A drone's landing skid plugs into the belly by a flat tongue, and this note covers that tongue; 400 a year.

Everything is measured from the seam between skid and fuselage. On the fuselage side it slides, greased, into a sleeve 90 mm wide, 13 mm high, with 4.5 mm corner radii and 30.5 mm deep, whose roof and floor are 3 mm thick. It must come out again by hand. The skid's own end face stops the travel. On the other side it is bonded between the skid's two plastic shells. A latch is screwed down on it with two M3 screws on the centre line, 15.5 and 50 mm from the seam.

A hard landing pushes the skid's foot up with 1.17 kN, 166 mm outboard of the seam. Expect rain and dirt.

The load works out at 1.17 kN × 166 mm = 194 N·m, all of it passing the seam in a section only 13 mm high. A hollow section puts the metal where it counts, and an extrusion provides it ready-made. 6063-T6 extrudes well with thin walls.

The profile is 90.5 × 13.5 mm with two chambers. Flanges of 1.6 mm take the bending. Side walls of 5.6 mm take the shear, some 9.7 kN (1.5 × 194 / 0.03) inside the sleeve. A 5.6 mm web in the middle helps them little, since the sleeve's thin roof gives way there, but it gives the M3 screws their thread.

An extruded face is too rough a fit for the sleeve, so the plug end is milled by 0.3 mm all round to 89.9 × 12.9 mm, with a 0.6 mm lead-in. There the bending stress is about 136 MPa, against a yield near 170 MPa. That leaves little in hand, but the tongue stands the hard landing. Shear sets the side walls (`TONGUE_SIDE`): at 3.2 mm, milled to 2.9 mm, they would see 9.7 kN / (2 × 2.9 × 12.9 mm) = 130 MPa and yield, since the metal bears some 99 MPa (0.58 × 170). So they are 5.6 mm, as thick as the web; milled to 5.3 mm, they see 9.7 kN / (2 × 5.3 × 12.9 mm) = 71 MPa. The other 55 mm stays as extruded for the glue.

The model, in FreeCAD:

```python
"""Skid tongue. From the seam along x; its milled end enters the sleeve"""

import FreeCAD as App
import Part
from FreeCAD import Vector

DIE_STOCK = 0.3  # on an extruded face that is machined to fit
LEAD_IN = 0.6
BRACKET_SCREWS = (15.5, 50)
TONGUE_W, TONGUE_H, TONGUE_WALL, TONGUE_WEB, TONGUE_IN, TONGUE_OUT = 90.5, 13.5, 1.6, 5.6, 30, 55  # as extruded
TONGUE_SIDE = 5.6  # the side walls take the landing's shear from the sleeve
SLEEVE_BORE = (90, 13, 4.5)


def rounded_bar(x0, x1, width, height, radius, y=0):
    """Bar along x from x0 to x1, centred on y and z = 0, its long edges rounded"""
    bar = Part.makeBox(x1 - x0, width, height, Vector(x0, y - width / 2, -height / 2))
    return bar.makeFillet(radius, [e for e in bar.Edges if e.BoundBox.XLength > (x1 - x0) / 2])


chamber, corner = (TONGUE_W - TONGUE_WEB) / 2 - TONGUE_SIDE, SLEEVE_BORE[2] + DIE_STOCK

milled_end = rounded_bar(-TONGUE_IN, 0, TONGUE_W - 2 * DIE_STOCK, TONGUE_H - 2 * DIE_STOCK, corner - DIE_STOCK)
milled_end = milled_end.makeChamfer(
    LEAD_IN, [e for e in milled_end.Edges if abs(e.CenterOfMass.x + TONGUE_IN) < 0.001]
)
tongue = rounded_bar(0, TONGUE_OUT, TONGUE_W, TONGUE_H, corner).fuse(milled_end)

cuts = [
    rounded_bar(-TONGUE_IN, TONGUE_OUT, chamber, TONGUE_H - 2 * TONGUE_WALL, corner - TONGUE_WALL, y)
    for y in (-(chamber + TONGUE_WEB) / 2, (chamber + TONGUE_WEB) / 2)
]
cuts += [Part.makeCylinder(1.5, TONGUE_H, Vector(x, 0, -TONGUE_H / 2)) for x in BRACKET_SCREWS]

result = tongue.cut(cuts).removeSplitter()
Part.show(result)
```
